This is the fixed half of a drone's front arm hinge. Z is the pin, X the open arm; the arm folds 108.5° toward -Y.

Body: a flat face 40 mm behind the pin, its normal turned 18.5° from X toward -Y. From the foot of the perpendicular, M5 bolts sit at -26 and 24 along it (toward +Y) and ±14 in Z; a 24 mm cable port is at 0.

Arm: a 40 mm long knuckle with a 1 mm bush flange at each end. The hinge bolt and its nut need 10 mm bores. The 40 mm tube is carbon fibre; its axis is at y = 15. The arm carries a half shell on the tube's -Y side. A sleeve (bore 45, 6 mm lead, groove 48 across, inner cone from x = 56) must screw over shell and stub together, from x = 19 to 64.

An antenna mast stands on the upper side: M3 at (-21, -4) and (-21, 28), a 10 mm lead hole between. The rotor lifts 150 N at x = 623. Spray, washing; 6,000 a year, left and right.

The rotor's lift makes 150 x 0.623 = 93 N m at the pin, on a shape with cheeks, port and thread. At 6,000 a year I die cast it in A380 and machine only the fits, holes and M3 threads.

Two cheeks, 51 mm apart outside, rise from a 4.2 mm base. Between them parallel lands are milled to 42.3 mm: with a 40 mm knuckle and two 1 mm flanges that leaves 0.3 mm of float. The room between the cheeks is open toward -Y, where the arm folds.

On +Y the cheeks run into half of a threaded barrel, bored to 40.1 mm. The open tube lies in it, so it is also the stop. Its last 8 mm taper by 1 mm in radius for the sleeve's cone to wedge on.

Mast threads and lead holes are made in both cheeks. Apart from its thread the stub is symmetrical about the arm's plane, so turned over it serves the other side. Paint protects only the cast skin: 0.06 mm of it a side would close the barrel to 39.98 mm, so the fits and threads stay bare, and in wet spray the carbon tube would eat the aluminium there. Before it is made, the drawing must call for a conversion coat after machining, with the fits and M3 threads masked from the paint, and the tube needs an unbroken coat of lacquer, within its 40 mm, where it lies in the barrel. Bending strength needs a proof load.

The part in build123d (millimetres):

```python
"""Front stub. Sizes and branches for rear stubs and for end stubs (sweep 0, with a chin that carries a rubber stop) serve the drone's other hinges and are idle here."""

import math
from collections import namedtuple
from functools import cache
from build123d import *

BORE_DRAFT = 0.75
CLEAR_M5 = 5.5
M3_PITCH, BLIND_RUN_OUT, DRILL_POINT = 0.5, 1.5, 0.3  # blind M3: the core drill goes three pitches past the thread; its point, in diameters
TUBE_D = 40
TUBE_R = TUBE_D / 2
OFFSET = 15  # from the pin to the tube's axis
FRONT_SWEEP = 18.5
CHEEK_IN, CHEEK_OUT, STUB_WALL = 20.8, 25.5, 4.2
CHEEK_BORE = 10
KNUCKLE_HALF = 20
BUSH_FLANGE_T = 1
END_FLOAT, HINGE_STOCK = 0.3, 0.4  # between machined faces; what the castings carry on the knuckle's ends and in the barrel
LAND_HALF = KNUCKLE_HALF + BUSH_FLANGE_T + END_FLOAT / 2
LAND_BACK, LAND_TOP, LAND_R = -16.5, 9, 8.5  # parallel lands milled between the cheeks, for the bushes' flanges
SIDE_BASE, END_BASE = 40, 22  # from the pin to the stub's mounting face
SIDE_BASE_SPAN, END_BASE_SPAN, END_FLANGE = (-50, 38), (-13, 41), 43
END_STUB_RIBS, END_STUB_RIB_H = [(-14, -10.5), (8, 11.5)], 3.5
CHIN_END = -35
CHIN_RIBS, CHIN_RIB_L, CHIN_RIB_H, CHIN_RIB_DRAFT = [(CHIN_END - 1, -30.5), (-23, -18.5)], 49, 7.5, 3.5  # across the stop's back
SIDE_COLUMNS, SIDE_ROW = (-26, 24), 14  # the side stubs are bolted through the wall, each column of two bolts into a nut strip
SIDE_BOLTS = [(t, side * SIDE_ROW) for t in SIDE_COLUMNS for side in (-1, 1)]
END_BOLTS = [(t, z) for t in (-3, 31) for z in (-35, 35)]
SIDE_PORT, END_PORT, PORT_D = 0, 17, 24  # cable way through stub and body
MAST_AT = (-21, 12)
MAST_SCREW = 16
MAST_LEAD_D = 10  # passes the plug on the antenna's lead
WING_SCREWS = [(-19, -10), (-20, 30)]  # on the rear stubs
BARREL_START, BARREL_END, BARREL_R, BARREL_GAP, BARREL_PLAY, BORE_START = 17.5, 64, 22.3, 0.3, 0.05, 10
LEAD, THREAD_START, THREAD_TURNS, THREAD_ANGLE = 6, 23, 4, 30
CREST_R = 23.7
CREST_W = 2
CONE_START = 56
CONE_DROP = 1
GATE_LAND = (8, 3.4)
X, Y, Z = Vector(1, 0, 0), Vector(0, 1, 0), Vector(0, 0, 1)
SIDES = (1, -1)
Drilling = namedtuple("Drilling", "at along d depth kind", defaults=["drill"])


def tan(angle):
    return math.tan(math.radians(angle))


def point(place, x=0, y=0, z=0):
    return (place * Pos(x, y, z)).position


def way(place, x=0, y=0, z=0):
    return (point(place, x, y, z) - place.position).normalized()


def facing(at, direction):
    return Plane(at, z_dir=direction).location


def peg(at, d, length, along=Z, draft=0):
    """A round boss or hole that narrows by its draft."""
    plane = Plane(at, z_dir=along)
    return Solid.make_cone(d / 2, d / 2 - length * tan(draft), length, plane) if draft else Solid.make_cylinder(d / 2, length, plane)


def outline(corners, radius=0):
    with BuildSketch() as sketch:
        area = sum(a[0] * b[1] - a[1] * b[0] for a, b in zip(corners, [*corners[1:], corners[0]]))
        Polygon(*(corners if area > 0 else corners[::-1]), align=None)
        if radius:
            fillet(sketch.vertices(), radius)
    return sketch.face()


def oblong(x0, x1, y0, y1, radius=0):
    return outline([(x0, y0), (x1, y0), (x1, y1), (x0, y1)], radius)


def prism(face, height, draft=0, at=Location()):
    """A face raised along Z, narrowing by its draft."""
    with BuildPart() as raised:
        extrude(face, height, dir=Z, taper=draft)
    return at * raised.solid()


def turned(profile):
    """A profile of (radius, z) turned about Z."""
    with BuildPart() as spun:
        with BuildSketch(Plane.XZ):
            add(outline([tuple(p) for p in profile]))
        revolve(axis=Axis.Z)
    return spun.solid()


def helical(tip_r, tip_w, root_r, start, turns, lead=LEAD):
    """A trapezoidal thread or groove about Z that begins on +X."""
    root_w = tip_w + 2 * (tip_r - root_r) * tan(THREAD_ANGLE / 2)
    section = Plane.XZ * outline([(root_r, start - root_w / 2), (tip_r, start - tip_w / 2), (tip_r, start + tip_w / 2), (root_r, start + root_w / 2)])
    return Solid.sweep(section, Edge.make_helix(lead, lead * turns, tip_r, (0, 0, start)), is_frenet=True)


def core_hole(hole):
    """What the core drill takes out under a blind thread."""
    d, depth = hole.d - M3_PITCH, hole.depth + BLIND_RUN_OUT
    return facing(hole.at, hole.along) * turned([(0, 0), (d / 2, 0), (d / 2, depth), (0, depth + DRILL_POINT * d)])


def drilled(blank, holes):
    with BuildPart() as part:
        add(blank)
        add([peg(h.at, h.d, h.depth, h.along) for h in holes] + [core_hole(h) for h in holes if h.kind == "blind tap"], mode=Mode.SUBTRACT)
    return part.part


BARREL = Pos(0, OFFSET, 0) * Rot(0, 90, 0)  # Z along the tube


def base_frame(sweep):
    """A stub's mounting face in its hinge's frame: X out of the body, Y along the face."""
    return Rot(0, 0, -sweep) * Pos(-SIDE_BASE if sweep else -END_BASE, 0, 0)


def on_cheek(x, y, side):
    """A seat on a stub's drafted cheek, Z pointing out of it."""
    return Pos(x, y, side * (CHEEK_OUT - y * tan(BORE_DRAFT))) * Rot(-BORE_DRAFT if side > 0 else 180 + BORE_DRAFT, 0, 0)


MAST_SCREWS = [(MAST_AT[0], MAST_AT[1] + side * MAST_SCREW) for side in SIDES]


def cone_r(x):
    """The radius of the barrel's tapered end, this far from the pin."""
    return BARREL_R - CONE_DROP * (x - CONE_START) / (BARREL_END - CONE_START)


@cache
def half_barrel(side, stock=0):
    """Half of the threaded barrel, about Z: the stub's on +Y, the arm's on -Y."""
    rib, root = helical(CREST_R, CREST_W, BARREL_R - 0.4, THREAD_START, 0.5), BARREL_START - 3 * (side > 0)
    bore = TUBE_R + BARREL_PLAY - stock
    with BuildPart() as barrel:
        add(turned([(bore, root), (BARREL_R, root), (BARREL_R, CONE_START), (cone_r(BARREL_END), BARREL_END),
                    (bore, BARREL_END)]).rotate(Axis.Z, -side * 90))
        add([Pos(0, 0, LEAD * (k + (side < 0) / 2)) * Rot(0, 0, 90 - side * 90) * rib for k in range(THREAD_TURNS)])
        split(bisect_by=Plane((0, side * BARREL_GAP, 0), z_dir=(0, side, 0)))
    return barrel.part


def between_cheeks(half):
    """What lies within the drafted faces that stand this far from the middle at the pin."""
    return prism(outline([(y, side * (half - y * tan(BORE_DRAFT))) for y, side in ((-70, -1), (70, -1), (70, 1), (-70, 1))]), 200,
                 at=Plane.YZ.offset(-100).location)


def stub_plan(sweep):
    """The cheek's outline: from the mounting face round the pin to the barrel, and back over the top."""
    t0, t1 = SIDE_BASE_SPAN if sweep else END_BASE_SPAN
    low, high = [point(base_frame(sweep), 0, t) for t in (t0, t1)]
    toe = point(base_frame(sweep), STUB_WALL, t0)
    foot = [(low.X, low.Y - GATE_LAND[1]), (toe.X, low.Y - GATE_LAND[1]), (4, -15)] if sweep else [(low.X, low.Y), (4, t0)]
    over = [(BARREL_START - 0.5, 41), (8, 44), (high.X, high.Y), (low.X, low.Y)] if sweep else [(BARREL_START - 0.5, 41), (high.X, high.Y)]
    return [*foot, (14, -6), (BARREL_START, OFFSET)], over


def stub_room(sweep):
    """The room between the cheeks, open on the side to which the arm folds."""
    low, high = [point(base_frame(sweep), STUB_WALL, t) for t in ((-70, SIDE_BASE_SPAN[1] - 5) if sweep else (CHIN_END - 1, END_BASE_SPAN[1] - 4))]
    room = [(low.X, low.Y), (40, low.Y), (40, OFFSET), (BARREL_START - 4.2, OFFSET), (BARREL_START - 4.6, 37.5),
            (high.X + (0 if sweep else (high.Y - low.Y) * tan(BORE_DRAFT)), high.Y)]
    return prism(outline(room), 100, at=Pos(0, 0, -50)) & between_cheeks(CHEEK_IN)


def stub_chin():
    """The end stub's base and cheeks, carried on down behind the hanging arm."""
    t0 = END_BASE_SPAN[0]
    half = CHEEK_OUT - t0 * tan(BORE_DRAFT)
    side_view = outline([(-END_BASE, t0), (-2, t0), (STUB_WALL + 3 - END_BASE, CHIN_END), (-END_BASE, CHIN_END)])
    return prism(side_view, 100, at=Pos(0, 0, -50)) & prism(oblong(-50, 50, -half, half), 40, BORE_DRAFT, Pos(0, t0, 0) * Rot(90, 0, 0))


@cache
def chin_ribs():
    """They carry the stop pad's blow across to the cheeks; the lower one is flush with the chin's end."""
    back = Plane((-END_BASE, 0, 0), x_dir=Z, z_dir=-X).location
    with BuildPart() as ribs:
        add([prism(oblong(-CHIN_RIB_L / 2, CHIN_RIB_L / 2, *span), CHIN_RIB_H, CHIN_RIB_DRAFT, back) for span in CHIN_RIBS])
        split(bisect_by=Plane((0, CHIN_END, 0), z_dir=Y))
    return ribs.part


def stub_blank(sweep):
    under, over = stub_plan(sweep)
    middle = Pos(0, 0, -50)
    plan = prism(outline(under + over), 100, at=middle)
    with BuildPart() as stub:
        add(plan)
        add(between_cheeks(CHEEK_OUT), mode=Mode.INTERSECT)
        if not sweep:
            add([stub_chin(), chin_ribs()])
        add(stub_room(sweep), mode=Mode.SUBTRACT)
        if not sweep:
            t0, t1 = END_BASE_SPAN
            ears = prism(outline([(-END_BASE, t0), (STUB_WALL - END_BASE + 0.3, t0), (STUB_WALL - END_BASE - 0.5, t1), (-END_BASE, t1)]), 100,
                         at=middle) & between_cheeks(END_FLANGE)
            add(ears - between_cheeks(CHEEK_IN + 1))
            upward = Plane((0, t0, 0), x_dir=X, z_dir=Y).location
            for side in SIDES:
                for span in END_STUB_RIBS:
                    add(prism(oblong(*span, side * (CHEEK_OUT - 2), side * (CHEEK_OUT + END_STUB_RIB_H)), t1 - t0 - 1, BORE_DRAFT, upward) & plan)
        add(BARREL * half_barrel(1, HINGE_STOCK))
        add(peg((BORE_START, OFFSET, 0), TUBE_D + 2 * (BARREL_PLAY - HINGE_STOCK), 10, X), mode=Mode.SUBTRACT)
    return stub.part


def stub_holes(sweep):
    base = base_frame(sweep)
    seats = MAST_SCREWS if sweep == FRONT_SWEEP else WING_SCREWS if sweep else []
    holes = [Drilling((0, 0, CHEEK_OUT + 0.5), -Z, CHEEK_BORE, 2 * CHEEK_OUT + 1, "ream")]
    holes += [Drilling(point(base, 0, t, z), way(base, 1), CLEAR_M5, STUB_WALL + 1) for t, z in (SIDE_BOLTS if sweep else END_BOLTS)]
    holes += [Drilling(point(base, 0, SIDE_PORT if sweep else END_PORT), way(base, 1), PORT_D, STUB_WALL + 1.5)]
    holes += [Drilling(point(on_cheek(*at, side)), way(on_cheek(*at, side), z=-1), d, 5, kind) for side in SIDES
              for at, d, kind in [(seat, 3, "tap") for seat in seats] + [(MAST_AT, MAST_LEAD_D, "drill")] * (sweep == FRONT_SWEEP)]
    return holes


sweep = FRONT_SWEEP

with BuildPart() as stub:
    add(stub_blank(sweep))
    add(peg((BORE_START, OFFSET, 0), TUBE_D + 2 * BARREL_PLAY, BARREL_END, X), mode=Mode.SUBTRACT)
    add(prism(oblong(LAND_BACK, 40, -LAND_HALF, LAND_HALF, LAND_R), 60, at=Plane.XZ.offset(-LAND_TOP).location), mode=Mode.SUBTRACT)

result = drilled(stub.part, stub_holes(sweep))
```
